This is the housing of a robot's base joint; it turns about an upright axis and carries the shoulder. Heights are from the middle of the joint's lower sealing band. Under the housing, a slide ring on the fixed foot ends at 9 mm, and the housing must turn clear of it. A stack of bearing, gear and motor flange, 170 mm across, fills 28 to 73 mm and must be centred. Twelve M6 screws on a 158 mm circle clamp it from below and end at 83 mm; two 6 mm dowels on that circle end at 82.3 mm. The motor above is 144 mm across, and 6 mm cores pass it 85 mm from the axis. To one side, on a level axis at 121 mm, a spigot of 179.9 mm is held over a length of 16 mm, whose middle is 135 mm out, by 16 radial M5 screws and a 4 mm dowel. A second sealing band, 16 mm wide and 2 mm thick, covers these screws. A cap closes the top on a face that rises 25° toward that side and crosses the axis at 174 mm, with four upright M4 screws on a 180 mm circle; round each, a foot of the cap, 10.2 mm across, stands on the housing 2.8 mm under that face. Peak torque is 841 Nm, bending 966 Nm. 120 a year, dusty hall.

Two hollow barrels that meet at a right angle call for a casting. At 120 a year that means A356 in sand round one core, heat-treated to T6, with only the seats machined.

The barrel is 196 mm across with 6 mm walls. Torque shears a whole barrel by only 841,000 / (2 × 28,350 × 6) = 2.5 MPa, and bending pulls it by 966,000 / (28,350 × 6) = 5.7 MPa. The branch opens one side of it, but A356-T6 yields only at about 165 MPa, so strength doesn't set the wall. The collar for the spigot is also 6 mm thick, which sinks an M5 countersunk head fully.

A ring 14 mm thick stands into the barrel above the gear stack. It is tapped right through, and the M6 screws hold 10 mm deep. Their friction carries about 1,420 Nm, so the dowels needn't carry torque.

The 170 mm pilot bore is only 21 mm long, from 52 to 73 mm. Below it the barrel opens to 184 mm, which leaves less to bore accurately and lets the stack slide in freely. The ring's bore of 145 mm clears the motor. A slot in the collar takes the dowel, so the shoulder fits one way only.

CAD program (FreeCAD, mm):

```python
"""Base housing."""

import math
import FreeCAD as App
import Part
from FreeCAD import Vector

FIT = 0.04
LIP_GAP = 1.2
GEAR_SCREWS = 12
COLLAR_DOWEL = (4, 10)
DOWEL_ANGLE = 90
DOWEL_Z = 2
CAP_FEET = {3: (7.7, 8.5), 4: (10.2, 11)}  # round each screw a foot, and the spot face that it stands on

# The joint's axis is z, with 0 in the middle of the band over the output flange and the cap at +z; the side branch points to +x.
# housing, cap and band
d = 196
top = 242
side_z = 121
seam_z = 174
seam_tilt = 25
band_w = 16
band_t = 2
wall = 6
spigot = 180
collar_screw = (5, 16)
collar_count = 16
collar_shift = 1
cap_screw = (4, 12)
cap_inset = 8
# strain-wave gear and crossed-roller bearing
gear_d = 170
gear_circle = 158
gear_screw = (6, 55)
spline_w = 18
race_w = 28
brim_t = 5
plate_t = 6
ring_t = 14
dowels = (26, 35)
# motor, bearings and shafts
case_d = 144

half = band_w / 2
collar_d = d - 2 * band_t
lip_z = half + LIP_GAP
inner_z = half + spline_w
outer_z = inner_z + 2
brim_z = outer_z + race_w
adapter_z = brim_z + brim_t
case_z = adapter_z + plate_t
ring_z = case_z + plate_t

BASE_REACH = 135
PITCH = {3: 0.5, 4: 0.7, 5: 0.8, 6: 1, 8: 1.25, 10: 1.5, 12: 1.75, 16: 2}
CLEAR = {3: 3.4, 4: 4.5, 5: 5.5, 6: 6.6, 8: 9, 10: 11, 12: 13.5, 16: 17.5}
SINK = 0.4  # a countersunk head lies this far under a collar's round face
X, Y, Z = Vector(1, 0, 0), Vector(0, 1, 0), Vector(0, 0, 1)


def pos(x, y, z):
    return App.Placement(Vector(x, y, z), App.Rotation())


def rot(axis, angle):
    return App.Placement(Vector(0, 0, 0), App.Rotation(axis, angle))


def put(shape, places):
    """A copy of the shape at each place."""
    return [shape.transformed(place.toMatrix()) for place in places]


def turned(*corners):
    """Solid of revolution about z, from corners (diameter, z) of its half section; a third number rounds that square corner."""
    points = [Vector(c[0] / 2, 0, c[1]) for c in corners]
    bends = []
    for k, (point, corner) in enumerate(zip(points, corners)):
        if len(corner) == 3:
            r = corner[2]
            u = (points[k - 1] - point).normalize()
            v = (points[(k + 1) % len(points)] - point).normalize()
            middle = point + (u + v) * (r * (1 - math.sqrt(0.5)))
            bends.append((point + u * r, middle, point + v * r))
        else:
            bends.append((point,))
    edges = []
    for bend, following in zip(bends, bends[1:] + bends[:1]):
        if len(bend) == 3:
            edges.append(Part.Arc(*bend).toShape())
        edges.append(Part.LineSegment(bend[-1], following[0]).toShape())
    solid = Part.Face(Part.Wire(edges)).revolve(Vector(0, 0, 0), Z, 360)
    if solid.Volume < 0:
        solid.reverse()
    return solid


def on_circle(d, count, z=0, start=0):
    return [rot(Z, start + 360 * k / count) * pos(d / 2, 0, z) for k in range(count)]


def radial(d, count, z=0, start=0):
    """Places on a round face, with their z pointing outward."""
    return [place * rot(Y, 90) for place in on_circle(d, count, z, start)]


def flipped(places):
    return [place * rot(X, 180) for place in places]


def holes(body, places, d, depth, above=0):
    """Holes down each place's z, which start the given height above it."""
    return body.cut(put(Part.makeCylinder(d / 2, depth + above, Vector(0, 0, -depth)), places))


def tapped(body, places, size, depth):
    """Blind threads, drilled three pitches deeper."""
    body = holes(body, places, size, depth, 1)
    return holes(body, places, size - PITCH[size], depth + 3 * PITCH[size])


def collar_places(at):
    """The row of screws stands toward the collar's root, which leaves more metal to its free edge."""
    return [at * place for place in radial(collar_d, collar_count, -collar_shift, 180 / collar_count)]


def dowel_slot(at):
    """The floor of the slot in which a collar takes the spigot's dowel; x points outward."""
    return at * rot(Z, DOWEL_ANGLE) * pos((spigot + collar_d) / 4, 0, DOWEL_Z - COLLAR_DOWEL[0] / 2 - 0.5)


def drill_collar(body, at, depth):
    """Screws and dowel slot: a link fits in one position only, which gives each joint its zero."""
    body = countersinks(body, collar_places(at), collar_screw[0], depth)
    length, width = collar_d - spigot, COLLAR_DOWEL[0] + FIT
    slot = Part.makeBox(length, width, band_w, Vector(-length / 2, -width / 2, 0))
    return body.cut(put(slot, [dowel_slot(at)]))


def countersinks(body, places, size, depth):
    mouth = 2.24 * size + 2 * SINK
    body = holes(body, places, CLEAR[size], depth)
    height = mouth / 2 - 0.8
    return body.cut(put(Part.makeCone(1, mouth / 2 + 0.2, height, Vector(0, 0, 0.2 - height)), places))


def collar_cut():
    """What is turned off the end of a link to make the collar for a spigot: the band's seat, the end face and the bore with its shoulder."""
    return turned((d + 30, -half), (d + 30, half + 60), (0, half + 60), (0, -half), (spigot, -half), (spigot, half - 0.6), (spigot + 1.2, half),
                  (collar_d, half), (collar_d, -half))


def branch(reach):
    """The middle of the band on a housing's branch, z pointing away from the housing."""
    return pos(reach, 0, side_z) * rot(Y, 90)


def seam():
    """The slanted face between housing and cap."""
    return pos(0, 0, seam_z) * rot(Y, -seam_tilt)


def cap_places():
    """Where the cap's screws pass the seam; they stand along the joint's axis, and x points outward."""
    return [pos(0, 0, seam_z + place.Base.x * math.tan(math.radians(seam_tilt))) * place for place in on_circle(d - 2 * cap_inset, 4, 0, 45)]


def cap_seat():
    """Height of a cap screw's head over the seam."""
    return cap_screw[0] - 1


def cap_spot():
    """Depth of the spot face under the seam."""
    return round(CAP_FEET[cap_screw[0]][1] / 2 * math.tan(math.radians(seam_tilt)) + 0.2, 1)


def cap_threads():
    """The spot faces in the housing's rim."""
    return [place * pos(0, 0, -cap_spot()) for place in cap_places()]


def cap_thread():
    return cap_screw[1] - cap_seat() - cap_spot() + 1.5


def housing_body(reach):
    """Barrel and branch with the blend between them, longer than the housing at all three ends."""
    barrel = Part.makeCylinder(d / 2, top + 60, Vector(0, 0, -30)).rotated(Vector(0, 0, 0), Z, 180)
    side = turned((0, 0), (d - d / 25, 0), (d, reach + half), (d, reach + 50), (0, reach + 50))
    body = barrel.fuse(put(side, [branch(0)])[0])
    # the only free-form edge is the one where the branch meets the barrel
    return body.makeFillet(d / 25, [e for e in body.Edges if isinstance(e.Curve, Part.BSplineCurve)])


def housing_room():
    """The cored hollow, open at all three ends. The gear's seat and the ring that it is screwed to stand into it."""
    bore, ring, ring_top = d - 2 * wall, case_d + 1, ring_z + ring_t
    room = put(Part.makeCylinder(spigot / 2 - 3, d + 20), [branch(0)])[0]
    room = room.cut(turned((0, -10), (d - 1, -10), (d - 1, ring_top + 4, 3), (0, ring_top + 4)))
    room = room.fuse(turned((0, -40), (bore, -40), (bore, brim_z - 14), (gear_d, brim_z - 4), (gear_d, ring_z), (ring, ring_z), (ring, ring_top),
                            (bore, ring_top, 3), (bore, top + 50), (0, top + 50))).removeSplitter()
    return room.cut(put(Part.makeCylinder(cap_inset - 1.5, top, Vector(0, 0, -cap_screw[1] - 4)), cap_places()))


def make_housing(reach):
    housing = housing_body(reach).cut(housing_room())
    housing = housing.cut(put(Part.makeBox(2 * d, 2 * d, 2 * d, Vector(-d, -d, 0)), [seam()]))
    housing = housing.cut(Part.makeBox(2 * d, 2 * d, d, Vector(-d, -d, lip_z - d)))
    housing = housing.cut(put(collar_cut(), [branch(reach)]))
    housing = drill_collar(housing, branch(reach), wall + 2)
    housing = holes(housing, flipped(on_circle(gear_circle, GEAR_SCREWS, ring_z, 180 / GEAR_SCREWS)), gear_screw[0], ring_t)
    housing = holes(housing, gear_dowel_places(ring_z), gear_screw[0], gear_dowel_seat())
    housing = holes(housing, flipped(cap_threads()), CAP_FEET[cap_screw[0]][1], 2 * cap_spot() + 1)
    return tapped(housing, cap_threads(), cap_screw[0], cap_thread())


def gear_dowel_places(z):
    return flipped(on_circle(gear_circle, 2, z, 90))


def gear_dowel_seat():
    return brim_z + 0.3 + dowels[0] - ring_z


result = make_housing(BASE_REACH)
Part.show(result)
```
